Under the filter element of a compressed-air unit, swirling air must be kept away from the water collected below, and the element has to be held up and changed by hand. The element is a porous bronze tube, 30 mm outside, 24 mm inside and 22 mm long, around a central stem with an M8x1.25 male thread that runs from 11 mm above the element's lower end to 6 mm below it. The clear bowl round it measures 41.2 mm inside, water runs down its wall, and a clogged element adds about 70 N; 100,000 a year, wet with water and oil traces.

I make shield, nut and element seat one piece, so once the bowl is off, nothing else has to be undone to change the element. Acetal stands the water, and the M8 thread is moulded in. The hub is 16 mm long and uses nearly all of the stem's thread; 70 N is a light load for it.

The disc is 39 mm across. That leaves a slit of 1.1 mm to the bowl, enough for water creeping down the wall and narrow enough to keep the swirl above. Outside the element the top slopes down, so drops run to the edge.

A low ring, 23.6 mm across and 1.5 mm high, enters the element's bore and centres it on a flat face. Two wings under the disc, 8 mm long and 4 mm deep, give the fingers a hold.

CAD program (CadQuery, mm):

```python
"""Baffle."""

import math

import cadquery as cq

BAFFLE_HUB = 16
BAFFLE_D = 39

outline = (
    cq.Sketch()
    .polygon([
        (4, BAFFLE_HUB - 6), (6, BAFFLE_HUB - 6), (6.2, 0), (10.3, 0), (10.4, 1.5), (11.8, 1.5), (11.9, 0),
        (15.5, 0), (BAFFLE_D / 2, -1.6), (BAFFLE_D / 2, -3), (18, -3), (15, -2),
        (6.2, -2), (6.1, -6), (4, -6), (4, BAFFLE_HUB - 6),
    ])
    .vertices(cq.NearestToPointSelector((6.2, 0, 0)))
    .fillet(0.8)
    .reset()
    .vertices(cq.NearestToPointSelector((10.3, 0, 0)))
    .fillet(0.5)
    .reset()
)
baffle = cq.Workplane("XZ").placeSketch(outline).revolve(360, (0, 0, 0), (0, 1, 0))

# finger wings
draft = 4 * math.tan(math.radians(1))
wing = (
    cq.Workplane("XY", origin=(9.5, 0, -6))
    .rect(8 - 2 * draft, 1.4 - 2 * draft)
    .workplane(offset=4)
    .rect(8, 1.4)
    .loft(ruled=True)
)
baffle = baffle.union(wing).union(wing.rotate((0, 0, 0), (0, 0, 1), 180))

result = baffle
```
